A sensor pod on a patrol robot needs its body: a gas-tight tube, open at both ends, that holds nitrogen at up to 60 kPa. Take the point where the tilt axis crosses the pod's middle as datum. The front cover's shoulder is 134 ahead of it, the back cover's 132 behind. Both covers are straight-sided ovals, 188 high and 108 wide. Each enters by a spigot of 183.8 × 103.8, 10 long, whose 3.5 mm O-ring lies 3 to 7.5 from the shoulder. Rods inside pull the covers onto the tube's ends. On the side toward the robot's column, centred on the tilt axis, a hub enters by a 50 mm neck and carries the pod. It stands in rain and frost, in full view. 120 a year.

The oval is two half rounds joined by flats, which one strip of sheet can follow. I laser-cut 304, roll it and weld one seam, 266 long over all. The seam lies on the hub's side, where it shows least, and the hub's hole there is 50.2.

Rolling does not give a bore that an O-ring can trust. So with the hub welded in, both mouths are milled to 184 × 104, 10.5 deep, and given a 1 mm lead-in for the ring.

The wall is 3 mm. Pressure tries to round the oval and bends the flats most: 92 N·mm per mm at 60 kPa, which is about 61 MPa. The mouths are left with 2 mm and could see up to 137 MPa, still below the yield of 304. Milling deeper would eat that margin.

The outside matches the covers at 188 × 108 and is polished, so it needs no paint.

CAD program (build123d, mm):

```python
"""Pod jacket."""

from functools import cache
from build123d import *

POD_L = 280
POD_W = 108
POD_H = 188
POD_WALL = 3


def facing(origin, normal, x_dir=None):
    """A work plane; its x runs along X, or along Y if it faces sideways."""
    normal = Vector(normal).normalized()
    x_dir = Vector(x_dir or ((0, 1, 0) if abs(normal.X) > 0.9 else (1, 0, 0)))
    return Plane(origin, x_dir - normal * x_dir.dot(normal), normal)


def studs(plane, points, d, height, mode=Mode.ADD):
    """Round bosses that stand on a plane."""
    with BuildSketch(plane) as plan:
        with Locations(*points):
            Circle(d / 2)
    extrude(plan.sketch, height, mode=mode)


def holes(plane, points, d, depth):
    """Flat-bottomed or through holes, down from a plane."""
    studs(plane, points, d, -depth, Mode.SUBTRACT)


POD_HUB_HOLE = 50.2
FRONT_T = 6
BACK_T = 8
SPIGOT_L = 10
MOUTH_CUT, MOUTH_L, MOUTH_LEAD = 1, SPIGOT_L + 0.5, 1  # both mouths of the jacket are milled after welding
MOUTH = tuple(size - 2 * (POD_WALL - MOUTH_CUT) for size in (POD_H, POD_W))
JACKET_ENDS = [facing((0, FRONT_T - POD_L / 2, 0), (0, -1, 0)), facing((0, POD_L / 2 - BACK_T, 0), (0, 1, 0))]


@cache
def make_pod_jacket():
    """Rolled from one strip; the seam lies on the side of the hub, toward the column."""
    with BuildPart() as part:
        with BuildSketch(Plane.XZ.offset(POD_L / 2 - FRONT_T)):
            SlotOverall(POD_H, POD_W, rotation=90)
            SlotOverall(POD_H - 2 * POD_WALL, POD_W - 2 * POD_WALL, rotation=90, mode=Mode.SUBTRACT)
        extrude(amount=FRONT_T + BACK_T - POD_L)
        for plane in JACKET_ENDS:
            with BuildSketch(plane):
                SlotOverall(*MOUTH, rotation=90)
            extrude(amount=-MOUTH_L, mode=Mode.SUBTRACT)
            chamfer(part.faces().sort_by(Axis(plane.origin, plane.z_dir))[-1].inner_wires()[0].edges(), MOUTH_LEAD)
        holes(facing((-POD_W / 2, 0, 0), (-1, 0, 0)), [(0, 0)], POD_HUB_HOLE, POD_WALL)
    return part.part


result = make_pod_jacket()
```
